Needed: 300 lids a year for a valve box that stands beside a robot arm's foot, indoors in carton dust. Measure x from the arm's base axis, y from the centreline and z from the mounting plate.

- The arm's shoulder sweeps over the box at z = 74. Two scanners stop the arm before a hand reaches the box. The foot's edge is at x = 96.5.
- The tray inside has its front face at x = 222.5, its rear face at x = 103.7 and its side tabs at y = ±88.5. It is 56 mm high.
- M3 nuts wait in the tray's front at y = ±76, z = 12 and 48, and in each side at x = 182 and 202, z = 10.
- An M25 conduit gland goes through each side at x = 172, z = 33.
- A vacuum switch with a 30 mm square body snaps into the front, centred at y = 8, z = 36, and must be readable from there.
- The lid lifts straight up for service.

Everything the user sees or plugs in sits on the lid, so it is a five-sided hood over the tray. It is folded from 1.5 mm DC01, laser cut, tumbled and powder coated.

The outside is 122.5 x 181 mm and its roof is at z = 60, which leaves 14 mm under the moving shoulder. That is a gap for the machine, not for a hand. The lid must rise 53 mm to clear the tray, so turn the shoulder a quarter turn aside and switch the arm off before lifting it. The four walls end 3 mm above the plate, so the lid seats on its screws and not on the plate's surface. Each wall stops 3.2 mm short of the corners, so neighbouring folds do not meet in the bend.

The front has a 30.2 mm square window for the switch and four 3.4 mm screw holes. Each side has a 25.5 mm gland hole and two screw holes close to it, where the conduits pull. The rear wall, close to the foot and hard to reach, has no screws.

The coats on lid and tray set the room between them: four of about 0.07 mm take up 0.28 mm, across and lengthwise. A lid of 122 x 180 mm would bind, as it would be 177 mm wide inside, just as wide as the tray over its tabs, with 0.2 mm of play lengthwise. So both side walls and the rear wall stand 0.5 mm further out. That gives 1 mm of play across and 0.7 mm lengthwise, of which the coats leave 0.72 and 0.42 mm. The screws draw the sides in to the tabs, and the rear wall still clears the foot by 5 mm.

The part in CadQuery (millimetres):

```python
"""Valve box lid."""

import cadquery as cq

CLEARANCE = {2.5: 2.9, 3: 3.4, 4: 4.5, 5: 5.5, 6: 6.6, 12: 13.5}
BOX_SHEET = 1.5
BOX_REAR, BOX_FRONT, BOX_HALF, BOX_HEIGHT = 101.5, 224, 90.5, 60  # rear and sides leave room for the coats on lid and tray
BOX_SCREWS = [(y, z) for y in (-76, 76) for z in (12, 48)]
BOX_SIDE_SCREWS = [(x, 10) for x in (182, 202)]
BOX_GLAND = (172, 33)
SWITCH = 30
SWITCH_AT = (8, 36)
GLAND_HOLE = 25.5
LID_FOOT = 3

BEND = 2 * BOX_SHEET
INSET = BEND + 0.2
LENGTH, WIDTH = BOX_FRONT - BOX_REAR, 2 * BOX_HALF
MIDDLE = (BOX_REAR + BOX_FRONT) / 2


def channel(length, width):
    """A sheet along X with a flange folded down on both sides; the inner radius is one thickness."""
    height = BOX_HEIGHT - LID_FOOT
    outside = (
        cq.Workplane("XY")
        .box(length, width, height, centered=(True, True, False))
        .edges("|X and >Z")
        .fillet(BEND)
    )
    inside = (
        cq.Workplane("XY")
        .box(length, width - 2 * BOX_SHEET, height - BOX_SHEET, centered=(True, True, False))
        .edges("|X and >Z")
        .fillet(BOX_SHEET)
    )
    return outside.cut(inside)


# top sheet, with the flanges of the sides and of the rear and front
top = (
    cq.Workplane("XY", origin=(MIDDLE, 0, BOX_HEIGHT - BOX_SHEET))
    .box(LENGTH - 2 * BEND, WIDTH - 2 * BEND, BOX_SHEET, centered=(True, True, False))
)
sides = channel(LENGTH - 2 * INSET, WIDTH).translate((MIDDLE, 0, LID_FOOT))
ends = (
    channel(WIDTH - 2 * INSET, LENGTH)
    .rotate((0, 0, 0), (0, 0, 1), 90)
    .translate((MIDDLE, 0, LID_FOOT))
)
lid = top.union(sides).union(ends)

# screws and glands through both sides
side_screws = (
    cq.Workplane("XZ")
    .pushPoints(BOX_SIDE_SCREWS)
    .circle(CLEARANCE[3] / 2)
    .extrude(BOX_HALF + 1, both=True)
)
glands = (
    cq.Workplane("XZ")
    .center(*BOX_GLAND)
    .circle(GLAND_HOLE / 2)
    .extrude(BOX_HALF + 1, both=True)
)

# screws and switch window in the front
front = cq.Workplane("YZ", origin=(BOX_FRONT, 0, 0))
front_screws = front.pushPoints(BOX_SCREWS).circle(CLEARANCE[3] / 2).extrude(-BOX_SHEET)
window = (
    front.center(*SWITCH_AT)
    .rect(SWITCH + 0.2, SWITCH + 0.2)
    .extrude(-BOX_SHEET)
    .edges("|X")
    .fillet(1)
)

result = lid.cut(side_screws).cut(glands).cut(front_screws).cut(window)
```
